Lid of a hand-cranked washer; it also carries the gearing. Sizes in mm from the rim's top face on the tub's axis, z up.

- Rim: bore 332. One notch, 8.3 wide and 8 deep, reaches radius 169.5 and takes 9.9 N·m.
- Four latches, the first at the notch, swing on bars at radius 178.5, z = −8. Inside they are 24.7 wide; each has a 1.8 bead, 14 long, at radius 176.6, z = 4.2. The first also has a hook, 4.5 wide, whose tip drops to z = 11.7 at radius 170.3 to 172.3.
- Crank disc: 217 across, 30.5 deep, top at z = 12.5; axis 47.25 off centre, 142° anticlockwise from the notch.
- Its bush: 26.2 × 42, flange 34 × 2, top at z = −5.5.
- Central pinion bush: 20.2 × 35.5, flange 24 × 2, top at z = −18.5.
- Both bushes have a key, 3 wide and 1.2 proud, under the flange.
- Below, a rotor's rim stands to z = −32 between radii 131 and 144.
- Hot splashes; 50,000 a year.

One PP injection moulding closes the tub and holds both shafts in line, so the gears' centre distance comes from one tool.

The cover is 350 mm across with a 2.5 mm wall. A lip reaches 6.5 mm into the rim with about 0.5 mm all round; it centres the lid and returns splashes. An 8 mm key on it takes the reaction, 9.9 N·m / 0.167 m = 59 N. Four lugs with beads meet the latches, and a rounded catch at the edge meets the hook.

The disc runs in a well, 219 mm across, that leaves it 1 mm all round. Six 5 mm holes drain the well into the tub. Each bush sits in a long boss with a keyed seat, 0.1 mm tight.

Twelve spokes from the crank's boss and a rib across the pinion's stiffen the floor. They are 22 mm deep near the bosses and shallower outward, where they must pass over the rotor's rim.

The model, in CadQuery:

```python
"""Lid. Its top is at z = 0, 12.5 above the rim's top face, and the notch at DRAIN_ANGLE; the band is the rim, the basket the rotor."""

from math import radians, tan
import cadquery as cq

WALL, THIN, RIB = 2.5, 2, 1.5
DRAFT = 0.6  # degrees on ribs, bosses and bores
PLAY = 0.3
CLOSE = 0.2
TIGHT = 0.1
DRAIN_ANGLE = -52
TUB_Z = 28
TUB_H = 272
TUB_R = 171
BAND_BORE_R = 166
LATCHES = 4
BAR_R = 178.5
BAR_Z = -8
LATCH_W = 28
LATCH_T = 1.6
BEAD_D = 1.8
LUG_BEAD = (-0.5, 11)
LID_R, LID_H, CROWN_R, CROWN_H, CROWN_ROUND = 175, 12.5, 160, 1.8, 40
CATCH_W, CATCH_ROUND = 14, 0.9
LUG_R, LUG_H, LIP_H, LID_KEY_W = 180, 3.2, 19, 8
WELL_R = 109.5
WELL_H, WELL_RIBS, WELL_RIB_H, WELL_RIB_END = 33, 12, 22, 7
WEEPS, WEEP_D, WEEP_R = 6, 5, 100  # drain holes in the well
HUB_H = 18
AXLE_D = 22
SHAFT_D = 16
CRANK_BUSH, PINION_BUSH = (AXLE_D, 42, 34), (SHAFT_D, 36, 24)  # shaft, length, flange
MODULE = 1.5
RING_TEETH = 84
PINION_TEETH = 21
BASKET_Z = 49.5
BASKET_H = 221
MOUTH_R = 135.5
SEAM_Z = TUB_Z + TUB_H + WALL
TOP_Z = SEAM_Z + LID_H
OFFSET = MODULE * (RING_TEETH - PINION_TEETH) / 2
LUG_W = LATCH_W - 2 * LATCH_T - 2 * PLAY


def lean(height):
    return abs(height) * tan(radians(DRAFT))


def outline(*corners):
    """A face in XZ through its corners; a third number rounds that corner or, if negative, chamfers it."""
    points = [cq.Vector(c[0], 0, c[1]) for c in corners]
    face = cq.Face.makeFromWires(cq.Wire.makePolygon(points, close=True))
    for x, z, r in (c for c in corners if len(c) == 3):
        corner = min(face.Vertices(), key=lambda v: (v.Center() - cq.Vector(x, 0, z)).Length)
        face = face.fillet2D(r, [corner]) if r > 0 else face.chamfer2D(-r, [corner])
    return face


def turned(half_section):
    return cq.Workplane(obj=cq.Solid.revolve(half_section, 360, cq.Vector(0, 0, 0), cq.Vector(0, 0, 1)))


def turn(body, angle):
    return body.rotate((0, 0, 0), (0, 0, 1), angle)


def cone(d, z0, z1):
    """A boss or a bore, d across at z0, which narrows by its draft toward z1."""
    return cq.Workplane(obj=cq.Solid.makeCone(
        d / 2, d / 2 - lean(z1 - z0), abs(z1 - z0), cq.Vector(0, 0, z0), cq.Vector(0, 0, z1 - z0)))


def pad(x0, x1, width, z0, z1):
    """A rib or a pocket along X, which narrows by its draft from z0 toward z1."""
    length, height, inset = x1 - x0, abs(z1 - z0), lean(z1 - z0)
    # The plane's y axis points from z0 toward z1
    plane = cq.Plane(((x0 + x1) / 2, 0, z0), (1, 0, 0), (0, z0 - z1, 0))
    return cq.Workplane(plane).wedge(
        length, height, width, inset, inset, length - inset, width - inset, centered=(True, False, True))


def bush_body(size, grow=0):
    """The outside of a flanged bush, whose top is at z = 0, with the key that keeps it from turning."""
    d, length, flange = size
    outside = d + CLOSE + 2 * THIN
    return (
        cone(flange, -THIN, 0)
        .union(cone(outside + grow, -THIN, -length))
        .union(pad(d / 2 + 1, outside / 2 + 1.2 - grow, 3 - 2 * grow, -THIN, -2 * THIN + grow))
    )


def bush_places():
    return [((0, OFFSET, -HUB_H), CRANK_BUSH), ((0, 0, THIN - WELL_H), PINION_BUSH)]


def well_ribs():
    """Spokes from the crank's boss to the well's wall, and a rib across the pinion's boss"""
    floor, low = -WELL_H - WALL, -WELL_H - WALL - WELL_RIB_H
    over_basket = BASKET_Z + BASKET_H + 4 - TOP_Z
    ribs = pad(-LID_R, LID_R, THIN, floor, low)
    spoke = pad(AXLE_D / 2, LID_R, THIN, floor, low)
    for i in range(WELL_RIBS):
        ribs = ribs.union(turn(spoke, i * 360 / WELL_RIBS).translate((0, OFFSET, 0)))
    depth = outline((0, floor), (WELL_R + 1, floor), (WELL_R + 0.8, floor - WELL_RIB_END), (OFFSET, low), (0, low))
    ribs = ribs.intersect(turned(depth).translate((0, OFFSET, 0)))
    return ribs.cut(turned(outline(
        (MOUTH_R - 7, over_basket), (LID_R, over_basket), (LID_R, low), (MOUTH_R - 25, low))))


def weep_holes():
    """They drain the well into the tub"""
    hole = cone(WEEP_D, -WELL_H, -WELL_H - WALL).translate((WEEP_R, 0, 0))
    return [turn(hole, 180 / WELL_RIBS + i * 360 / WEEPS).translate((0, OFFSET, 0)) for i in range(WEEPS)]


floor, lip = -WELL_H - WALL, BAND_BORE_R - PLAY
lid = turned(outline(
    (0, 0), (CROWN_R, 0, CROWN_ROUND), (LID_R - 0.2, -CROWN_H, 2), (LID_R, -LID_H), (LID_R - WALL, -LID_H),
    (LID_R - WALL - 0.2, -CROWN_H - WALL, -0.6), (CROWN_R, -WALL), (0, -WALL)))
# A lip centres the lid in the band and returns splashes
lid = lid.union(turned(outline(
    (lip, -THIN), (lip - 0.2, -LIP_H, -0.7), (lip - RIB, -LIP_H), (lip - RIB - 0.2, -THIN))))

bead = cq.Workplane("XZ", origin=(BAR_R + LUG_BEAD[0], 0, BAR_Z - LID_H + LUG_BEAD[1])).cylinder(CATCH_W, BEAD_D / 2)
lug = pad(LID_R - THIN, LUG_R, LUG_W, -LID_H, LUG_H - LID_H).union(bead)
for i in range(LATCHES):
    lid = lid.union(turn(lug, DRAIN_ANGLE + i * 360 / LATCHES))

# The catch for the hook, and the key, with a lead-in, that passes the crank's reaction to the band
catch = pad(LID_R - WALL, LID_R - 0.4, CATCH_W, -2 * CROWN_H, 0).faces(">Z").edges().fillet(CATCH_ROUND)
key = (
    pad(lip - 1, TUB_R - WALL - 2 * PLAY, LID_KEY_W, -THIN, 1 - LIP_H)
    .faces("<Z").edges("|X").chamfer(WALL)
)
lid = lid.union(turn(catch, DRAIN_ANGLE)).union(turn(key, DRAIN_ANGLE))

# The gear well, with a long boss for each bush
lid = lid.union(cone(2 * (WELL_R + WALL), -1, floor).translate((0, OFFSET, 0)))
lid = lid.cut(cone(2 * WELL_R, 0, -WELL_H).translate((0, OFFSET, 0)))
lid = lid.union(well_ribs())
for (_, y, top), (d, length, _) in bush_places():
    boss = d + 2 * (THIN + WALL)
    for end in (top - THIN, top - length + 0.5):
        lid = lid.union(cone(boss, floor, end).translate((0, y, 0)))
for place, size in bush_places():
    lid = lid.cut(bush_body(size, -TIGHT).translate(place))
for hole in weep_holes():
    lid = lid.cut(hole)

result = lid
```
